This is the body of a 600 Nm test brake that hangs in a worktop. Heights count from the worktop's upper face.

- Worktop: 104 mm bore, four M6 threads and two 6 mm dowels, all on a 148 mm circle.
- Spindle bearings: a 6007 from -12 to -26 mm, which locates, and a 6006 from -81 to -94 mm, which floats.
- Shaft seal: 40 × 62 × 7 mm, pressed in above the 6007, from -2 to 5 mm.
- Brushes and a read head must reach the spindle from the side, between -35 and -80 mm, on a cover 33 × 56 mm with four M3 screws on 24 × 44 mm.
- Below: a pack of seven steel plates and six linings, 74 mm across, 39 mm high. Each plate has six ears, 11.8 mm round, on a 74 mm circle.
- A cylinder with an M96 × 2 thread closes the bottom; three 6.2 mm springs push its piston back.
- The wired station must drop through the bore and lift out again.
- Oil and hand sweat. 40 a year.

Everything is round about one axis, so the housing is turned from stainless 303, which cuts freely and needs no coating in its fits.

The pack's torque must leave without loading the piston. Six 12 mm flutes take the plates' ears, and the flange's two 6.2 mm holes pass it to the dowels. One dowel alone would carry 600 Nm / 74 mm = 8.1 kN. The dowels have play, so only the 103.85 mm spigot centres the station.

Between -30 and -94 mm the body is waisted to 78 mm, with a flat 34 mm from the axis. Cover and connector then stay inside the 104 mm bore. A 16 × 45 mm window behind the cover lets the brushes in after the spindle.

The upper bearing's bore is 61.98 mm, a press fit that locates. The lower one is 55.02 mm, so that bearing can slide. Three blind holes between the flutes hold the springs. Two M6 threads in the flange jack the station out.

CAD program (CadQuery, mm):

```python
"""Brake housing 600."""

import cadquery as cq

HOUSING_FIT = 0.02
FLANGE_T = 5
FLANGE_D, FLANGE_PCD = 168, 148
FLANGE_SCREWS = 4
SCREW, SCREW_CLEAR = 6, 6.6
SPIGOT_PLAY = 0.15
DOWEL_PCD = 148
DOWEL_HOLE = 6.2
JACK_D = 6
DISCS = 6
BODY, WAIST, FLAT, ROOM = 104, 78, 34, 56
UPPER_D, UPPER_T = 62, 14  # bearing 6007
LOWER_D, LOWER_T = 55, 13  # bearing 6006
DEPTH = 47
THREAD, PITCH = 96, 2
RINGS = (46, 74)
DISC_T, PLATE_T = 3.5, 2.5
EAR = 12
SPRING_OUTER, SPRING_FITTED = 6.2, 14  # three push with 78 N, against 30 N of seal friction
EARS = 6
HEAD_Z = -12
WAIST_Z = -30
LOWER_Z = -81
FLAT_Z = (-88, -31)
SENSOR_WINDOW_Z = (-80, -35)
SENSOR_WINDOW_W = 16
SENSOR_WINDOW_R = 5.5
SENSOR_COVER_L = 56
SENSOR_COVER_HOLES = (24, 44)
PLATE_GAP = 0.05
WEAR = 3
SENSOR_COVER_Z = FLAT_Z[1] - SENSOR_COVER_L / 2

# Under the lower bearing, the top and the bottom of the pack of plates and discs, and the housing's lower rim.
shoulder = LOWER_Z - LOWER_T
low = shoulder - DEPTH
seat = low + PLATE_T + DISCS * (DISC_T + PLATE_T + 2 * PLATE_GAP)
rim = low - 1

# The upper bearing locates the spindle, and the lower one floats. Brushes and read head reach in through a window in its waist.
collar, step, way = rim + 9 * PITCH + 3, HEAD_Z - UPPER_T, RINGS[0] / 2
r, t, waist_end = (BODY - SPIGOT_PLAY) / 2, THREAD / 2, max(collar, seat) + 8
upper = (UPPER_D - HOUSING_FIT) / 2  # N7
lower = (LOWER_D + HOUSING_FIT) / 2  # G7

housing = (
    cq.Workplane("XZ")
    .polyline([
        (upper, FLANGE_T - 0.5), (upper + 0.5, FLANGE_T),
        (FLANGE_D / 2 - 0.5, FLANGE_T), (FLANGE_D / 2, FLANGE_T - 0.5),
        (FLANGE_D / 2, 0), (r, 0),
        (r, WAIST_Z), (WAIST / 2, WAIST_Z),
        (WAIST / 2, waist_end), (r, waist_end),
        (r, collar + 0.5), (r - 0.5, collar),
        (t - PITCH, collar), (t - PITCH, collar - 4), (t, collar - 4),
        (t, rim + PITCH), (t - PITCH, rim),
        (RINGS[1] / 2 + 0.5, rim), (RINGS[1] / 2 + 0.5, seat),
        (way, seat), (way, shoulder - 0.5),
        (lower, shoulder - 0.5), (lower, LOWER_Z),
        (ROOM / 2, LOWER_Z + 1), (ROOM / 2, step), (upper, step),
    ])
    .close()
    .revolve(360, (0, 0), (0, 1))
)

# For ISO 10642 heads, 2.24 d across.
top = cq.Workplane("XY", origin=(0, 0, FLANGE_T))
housing = (
    housing.copyWorkplane(top)
    .polarArray(FLANGE_PCD / 2, 45, 360, FLANGE_SCREWS)
    .cskHole(SCREW_CLEAR, 2.24 * SCREW, 90, FLANGE_T)
)

# Two dowels, between the screws.
housing = (
    housing.copyWorkplane(top)
    .pushPoints([(-DOWEL_PCD / 2, 0), (DOWEL_PCD / 2, 0)])
    .hole(DOWEL_HOLE, FLANGE_T)
)

# Two threads, across the dowels, in which screws push a station out. Set screws keep them clean.
housing = (
    housing.copyWorkplane(top)
    .pushPoints([(0, -DOWEL_PCD / 2), (0, DOWEL_PCD / 2)])
    .hole(JACK_D, FLANGE_T)
)

# Ears of the plates, and release springs
bottom = cq.Workplane("XY", origin=(0, 0, rim))
ears = bottom.polarArray(RINGS[1] / 2, 0, 360, EARS).circle(EAR / 2).extrude(seat - rim)
springs = (
    bottom.polarArray((THREAD / 2 + RINGS[1] / 2 - PITCH / 2) / 2, 180 / EARS, 360, 3)
    .circle((SPRING_OUTER + 0.3) / 2)
    .extrude(SPRING_FITTED - WEAR)
)
housing = housing.cut(ears).cut(springs)

# Flat and window for the sensor
flat = (
    cq.Workplane("XY")
    .box(BODY, BODY - FLAT, FLAT_Z[1] - FLAT_Z[0], centered=(True, False, False))
    .translate((0, FLAT, FLAT_Z[0]))
)
window = (
    cq.Workplane("XZ", origin=(0, 0, sum(SENSOR_WINDOW_Z) / 2))
    .rect(SENSOR_WINDOW_W, SENSOR_WINDOW_Z[1] - SENSOR_WINDOW_Z[0])
    .extrude(-FLAT)
    .edges("|Y")
    .fillet(SENSOR_WINDOW_R)
)
housing = housing.cut(flat).cut(window)

# The sensor cover lies on the housing's flat, against its upper end.
# Blind M3 threads, with the tap drill 2.5 pitches deeper.
cover_seat = cq.Workplane("ZX", origin=(0, FLAT, SENSOR_COVER_Z))
across, along = SENSOR_COVER_HOLES
for d, depth in ((3, 5.5), (2.5, 5.5 + 2.5 * 0.5)):
    housing = housing.copyWorkplane(cover_seat).rarray(along, across, 2, 2).hole(d, depth)

result = housing
```
